- A knee exerciser has a hinge on each side of the leg. Each hinge is two of these, face to face across a middle plane, and each half carries one frame tube.
- Tube: 18 mm outside, axis in the middle plane and offset 6 mm from the hinge axis, its end 23 mm from that axis. A 4 mm cross pin goes through at 30 mm.
- Shaft: 10 mm. One half grips its knurled 12 mm root and hides a head 16.4 mm across and 2 mm thick; the other half holds a bush 12 mm outside and 9 mm long.
- A thrust ring, 35 to 41 mm across and 0.5 mm thick, lies between the halves.
- The hinge stops at −8° and 122°, against up to 35 N m.
- Each hinge carries about 100 N of leg weight.
- A cover is fixed on the outside by two 2.9 mm tapping screws or pegs, 29 mm apart.
- 6,000 a year.

Six thousand a year of one shape with a socket, stops and screw pilots calls for a mould, and stop loads call for glass-filled nylon. The point is to make both halves of a hinge from one tool.

The body is a hollow disc 42 mm across and just under 12 mm wide, with a 3 mm rim that backs the thrust ring. A sleeve 23 mm across runs out to 48 mm from the axis and grips 25 mm of tube. It straddles the middle plane, so it is cut back to clear the other half's rim.

The stops are two dogs, opposite each other, each 25° wide and 3 mm proud. With the other half's dogs between them, 180 − 25 − 25 = 130° of travel remains, which is −8° to 122°. Two dogs share the load evenly about the shaft. They are cored to keep the walls thin.

The bore is moulded small, drilled, and reamed to 12 mm H7, so it suits either the knurl or the bush. Drilling alone could leave it too wide to hold the bush.

The model, in FreeCAD:

```python
"""Knee half."""

import math
import FreeCAD as App
import Part
from FreeCAD import Vector

lead_in = 0.5  # at the mouths of seats
knee_drop = 6  # the knee's axis lies under the tubes' axes
knee_stops = (-8, 122)
tube_d = 18
knee_d, knee_w, knee_wall, knee_gap, sleeve_d, sleeve_a, socket_a, knee_pin_a = 42, 12, 3, 0.25, 23, 48, 23, 30
knee_bore, knee_hub, knee_floor, knee_recess, recess_d = 12, 18.5, 8, 2, 17
knee_pilot = 2.4  # for the cover's screws or pegs
knee_screw_r, dog_h, dog_core = 14.5, 3, (12, 16.4, 7)  # the core's radii, and the degrees of wall beside it
dog_angle = (180 - knee_stops[1] + knee_stops[0]) / 2
dog_starts = [(180 + knee_stops[0]) / 2 - dog_angle + a for a in (0, 180)]
socket_play = 0.2
X, Z = Vector(1, 0, 0), Vector(0, 0, 1)
SIDES = (1, -1)


def turned(profile):
    """A solid of revolution about z from (radius, z) corners, with its seam on the -x side."""
    points = [Vector(-u, 0, v) for u, v in profile]
    return Part.Face(Part.makePolygon(points + points[:1])).revolve(Vector(0, 0, 0), Z, 360)


def sector(inner, outer, start, end, z, height, taper=0):
    """A piece of a ring that stands on z; all its sides lean inwards by taper."""
    half_angle = math.radians((end - start) / 2)
    inset = height * math.tan(math.radians(taper))
    ring = turned([(inner, z), (outer, z), (outer - inset, z + height), (inner + inset, z + height)])
    far = 2 * knee_d
    corners = [Vector(0, 0, z)]
    corners += [Vector(far * math.cos(a), far * math.sin(a), z) for a in (-half_angle, 0, half_angle)]
    wedge = Part.Face(Part.makePolygon(corners + corners[:1])).extrude(Vector(inset / math.sin(half_angle), 0, height))
    return ring.common(wedge).rotated(Vector(0, 0, 0), Z, (start + end) / 2)


def knee_room():
    """The hollow of a knee half. Two cored ribs cross it; the dogs on them meet those of the other half."""
    inner, outer, floor = knee_hub / 2, knee_d / 2 - knee_wall, knee_floor
    rooms = []
    for a in dog_starts:
        rooms.append(sector(inner, outer, a + dog_angle, a + 180, knee_gap, floor - knee_gap, 1))
        rooms.append(sector(*dog_core[:2], a + dog_core[2], a + dog_angle - dog_core[2],
                            knee_gap - dog_h, floor - knee_gap + dog_h, 0.6))
    boss_h = floor - dog_h - 1
    boss = Part.makeCone(3.8, 3.9, boss_h, Vector(knee_screw_r, 0, floor - boss_h))
    room = rooms[0].multiFuse(rooms[1:])
    return room.cut(boss).cut(boss.rotated(Vector(0, 0, 0), Z, 180))


def knee_socket():
    """The tube's socket, and beyond its floor a pocket that keeps the walls even."""
    at = Vector(socket_a, knee_drop, 0)
    points = [
        at,
        at + Vector(0, -(tube_d / 2 - 0.3), 0),
        at + Vector(-14, -(tube_d / 2 - 0.5), 0),
        at + Vector(-14, 0, 0),
    ]
    pocket = Part.Face(Part.makePolygon(points + points[:1])).revolve(at, X, 360)
    pocket = pocket.cut(turned([(0, -knee_d), (knee_d / 2 + 2.6, -knee_d), (knee_d / 2 + 2.6, 2),
                                (knee_d / 2 - 0.5, 2), (knee_d / 2 - 0.5, knee_d), (0, knee_d)]))
    return pocket.fuse(Part.makeCylinder((tube_d + socket_play) / 2, 2 * sleeve_a, at, X))


def make_knee_half():
    """z is the knee's axis and z = 0 the plane of the tubes; the tube leaves along +x."""
    r = knee_d / 2
    sleeve = Part.makeCylinder(sleeve_d / 2, sleeve_a - 8, Vector(8, knee_drop, 0), X)
    sleeve = sleeve.makeFillet(1, [e for e in sleeve.Edges if e.BoundBox.XMin > sleeve_a - 0.01])
    sleeve = sleeve.cut(turned([(0, -r), (r + 0.8, -r), (r + 0.4, knee_gap), (r - 1, knee_gap), (r - 1, r), (0, r)]))

    disc = Part.makeCone(r, r - 0.2, knee_w - knee_gap, Vector(0, 0, knee_gap))
    disc = disc.makeFillet(1.2, [e for e in disc.Edges if e.BoundBox.ZMin > knee_w - 0.01])
    disc = disc.rotated(Vector(0, 0, 0), Z, 20)  # its seam ends up inside the sleeve

    dogs = [sector(knee_hub / 2 + 1.5, r - knee_wall - 0.6, a, a + dog_angle, knee_gap - dog_h, dog_h) for a in dog_starts]
    half = disc.fuse(sleeve).removeSplitter()
    half = half.multiFuse(dogs).removeSplitter()

    half = half.cut(knee_room())
    half = half.cut(Part.makeCylinder(recess_d / 2, knee_recess, Vector(0, 0, knee_w - knee_recess)))
    half = half.cut(knee_socket())
    half = half.cut(Part.makeCylinder(4 / 2, knee_d, Vector(knee_pin_a, knee_drop, -r)))
    for i in SIDES:
        half = half.cut(Part.makeCylinder(knee_pilot / 2, knee_w, Vector(i * knee_screw_r, 0, 4)))

    # the bore and its lead-in
    half = half.cut(Part.makeCylinder(knee_bore / 2, knee_w))
    half = half.cut(Part.makeCone(knee_bore / 2 - 0.1, knee_bore / 2 + lead_in, lead_in + 0.1,
                                  Vector(0, 0, knee_w - knee_recess - lead_in - 0.1)))
    return half.removeSplitter()


result = make_knee_half()
Part.show(result)
```
